A link swings this unpowered leg of a table-top walking robot from 8° forward to 39° back, and 20 are needed a year. From the hip axis (x forward, y outward) and the table, the leg rests on a post at z 27.3 and is carried by a 4.5 mm brass bush that turns in the post and ends at z 34.7 under an 8 mm screw head; the link's 2.5 mm pin is at (-2, 18.5) with its washer seated at z 35, and a battery cell lies across the robot with its near surface 6.6 mm ahead of the axis at z 30.3. The foot, 25 to 36 mm out, takes a soft cap with a 4.5 mm bore, 14 mm long with a 2.6 mm sole, and must bear 2.4 N upward while the link pulls with 6.2 N, indoors.

Because the bush turns with the leg, the hub is reamed to 4.48 mm and pressed on it. The hub is 7.4 mm high and stops just short of the bush's end, so the screw clamps brass and not plastic.

PLA is printed with the leg on its flat back, which keeps bending stress within the layers. Hub and link boss both run out to that back. The arm is 4 mm wide and 4.5 mm deep. A held foot bends the shin with (6.2 × 18.6 / 30.5) × 30 / 9.8 = 12 MPa. It loads the arm harder, between hub and link boss: the foot pulls 32 mm below the arm's middle and the link 5 mm above it, a twist of 3.8 × 32 + 6.2 × 5 = 150 N mm. That is 150 / (0.21 × 4.5 × 4²) = 10 MPa of shear, equivalent to 10 × √3 = 17 MPa of tension. PLA bears about 50 MPa, and half that between layers, so the arm holds. The arm swells to 6 mm at the link boss, where the pin's hole takes material away.

The inner heel swings toward the cell as the leg goes back. Its R4 corner leaves 2.4 mm there at 39°. The foot is 30.5 mm out, on a 4 × 4 mm bevelled shin that stretches the cap's bore.

The model, in build123d:

```python
"""Left rear leg."""

import math
from build123d import *

LOW = (Align.CENTER, Align.CENTER, Align.MIN)
REAR_PIN = (-2, 18.5)
PIVOT_FLOAT = 0.3
PIVOT_PRESS = 0.02  # a rear leg on its bush; this fit carries no torque
SMALL_LEAD_IN = 0.3
PIN_HOLE = 2.7
PIVOT_BUSH_D, PIVOT_BUSH_L = 4.5, 22  # it runs through hub and post from the screw's head to the washer, so 0.3 N m on the nut clamps only metal
HUB_BORE = PIVOT_BUSH_D - PIVOT_PRESS
BEAD = 0.03  # the hub stops so far short of the bush's end, to leave room for the crests of its printed side wall
DECK, PLATE_T = 18.5, 5.5
BELLY = DECK - PLATE_T
POST_TOP = 27.3
LEG_T = 4
EDGE_BEVEL = 0.5  # along the leg's edges
SPLAY = 6
CAP_D = 7.2
CAP_L = 14
CAP_TIP = 2.6
FRONT_TOP = 35
REAR_BACK, REAR_TOP, REAR_UNDER = -5, 34.1, 29.6
REAR_HEEL, REAR_KNEE, REAR_INNER_KNEE, REAR_REACH = -8, 24, 22.3, 30.5
REAR_HUB_D, BOSS_D = 8, 6
REAR_WIDE, REAR_BLEND = 6, (11, 17, 25)  # the arm is so wide at its heel and by its boss; where that swelling starts, is fullest, and runs out
HEEL_R, HEEL_BEVEL, KNEE_R, INNER_KNEE_R = 4, 1.5, 3, 2
PIVOT_FOOT = BELLY - PIVOT_FLOAT
PIVOT_TOP = PIVOT_FOOT + PIVOT_BUSH_L
HUB_TOP = PIVOT_TOP - BEAD
BOSS_TOP = FRONT_TOP  # a washer on each boss spreads the clamp of the link bush


def sin(degrees):
    return math.sin(math.radians(degrees))


def cos(degrees):
    return math.cos(math.radians(degrees))


def mouths(part, diameter, *heights):
    """The rims of the upright holes of one diameter, at the heights given."""
    return [e for e in part.edges().filter_by(GeomType.CIRCLE)
            if abs(e.radius - diameter / 2) < 0.001 and any(abs(e.arc_center.Z - z) < 0.001 for z in heights)]


def shin(reach, lift, splay, along, across=0):
    """A point of a leg's straight end: so far up from the tip of its cap, and so far out from its centre line."""
    along -= CAP_D / 2
    return (reach - along * sin(splay) + across * cos(splay), lift + CAP_D / 2 + along * cos(splay) + across * sin(splay))


def leg_outline(upper, under, reach, lift=0, splay=SPLAY, knee=KNEE_R):
    """A leg's side view: along its top to the knee, in an arc down into the cap, and back along its underside."""
    outer, inner = (shin(reach, lift, splay, CAP_L, way * LEG_T / 2) for way in (1, -1))
    sole = [shin(reach, lift, splay, CAP_TIP, way * LEG_T / 2) for way in (1, -1)]
    with BuildSketch() as outline:
        with BuildLine():
            Polyline(*under, *upper)
            TangentArc(outer, upper[-1], tangent=(-sin(splay), cos(splay)))
            Polyline(outer, *sole, inner)
            TangentArc(inner, under[0], tangent=(-sin(splay), cos(splay)))
        make_face()
        for corner, radius in ((upper[-1], knee), (under[0], INNER_KNEE_R)):
            fillet(outline.vertices().sort_by_distance((*corner, 0))[0], radius)
        chamfer(outline.vertices().sort_by(Axis.Y)[:2], EDGE_BEVEL)  # lead-in for the cap
    return outline.sketch


def boss_outline(centre, diameter, back):
    """A round boss that runs out square to the leg's back, on which the leg is printed."""
    with BuildSketch() as outline:
        with Locations(centre):
            Circle(diameter / 2)
            Rectangle(centre[0] - back, diameter, align=(Align.MAX, Align.CENTER))
    return outline.sketch


def leg_bar(side_view, back):
    """A leg's side view, made solid forward from its back, with bevelled edges."""
    with BuildPart() as bar:
        extrude(Plane.YZ.offset(back) * side_view, LEG_T, dir=(1, 0, 0))
        chamfer(bar.faces().filter_by(Plane.YZ).edges(), EDGE_BEVEL)
    return bar.part


narrow, wide = REAR_BACK + LEG_T - EDGE_BEVEL, REAR_BACK + REAR_WIDE
with BuildPart() as leg:
    side_view = leg_outline([(0, REAR_TOP), (REAR_KNEE, REAR_TOP)], [(REAR_INNER_KNEE, REAR_UNDER), (0, REAR_UNDER)], REAR_REACH)

    # a swelling that blends the link's boss into arm and knee
    extrude(Plane.YZ.offset(narrow) * side_view, REAR_WIDE, dir=(1, 0, 0))
    with BuildSketch():
        Polygon(*zip((narrow, wide, narrow), REAR_BLEND), align=None)
    extrude(amount=REAR_TOP, mode=Mode.INTERSECT)
    add(leg_bar(side_view, REAR_BACK))

    # round heel
    with BuildPart() as heel:
        with Locations((REAR_BACK, 0, REAR_UNDER)):
            Box(REAR_WIDE, -REAR_HEEL, REAR_TOP - REAR_UNDER, align=(Align.MIN, Align.MAX, Align.MIN))
        fillet(heel.faces().sort_by(Axis.Y)[0].edges().sort_by(Axis.X)[-1], HEEL_R)
        chamfer(heel.faces().sort_by(Axis.Y)[0].edges().sort_by(Axis.X)[0], HEEL_BEVEL)
        chamfer(heel.faces().sort_by(Axis.Z)[-1].edges().sort_by(Axis.Y)[:-1], EDGE_BEVEL)

    # hub, with a low cone under the screw's head, and the link's boss
    extrude(Plane.XY.offset(POST_TOP) * boss_outline((0, 0), REAR_HUB_D, REAR_BACK), REAR_TOP - EDGE_BEVEL - POST_TOP)
    with Locations((0, 0, POST_TOP)):
        Cylinder(REAR_HUB_D / 2, REAR_TOP - POST_TOP, align=LOW)
    with Locations((0, 0, REAR_TOP)):
        Cone(REAR_HUB_D / 2, REAR_HUB_D / 2 - (HUB_TOP - REAR_TOP), HUB_TOP - REAR_TOP, align=LOW)
    extrude(Plane.XY.offset(REAR_UNDER) * boss_outline(REAR_PIN, BOSS_D, REAR_BACK), BOSS_TOP - REAR_UNDER)
    with Locations((0, 0, HUB_TOP)):
        Hole(HUB_BORE / 2)  # the bush goes right through
    chamfer(mouths(leg, HUB_BORE, POST_TOP, HUB_TOP), SMALL_LEAD_IN)
    with Locations((*REAR_PIN, BOSS_TOP)):
        Hole(PIN_HOLE / 2)
    chamfer(mouths(leg, PIN_HOLE, BOSS_TOP), SMALL_LEAD_IN)

result = leg.part
```
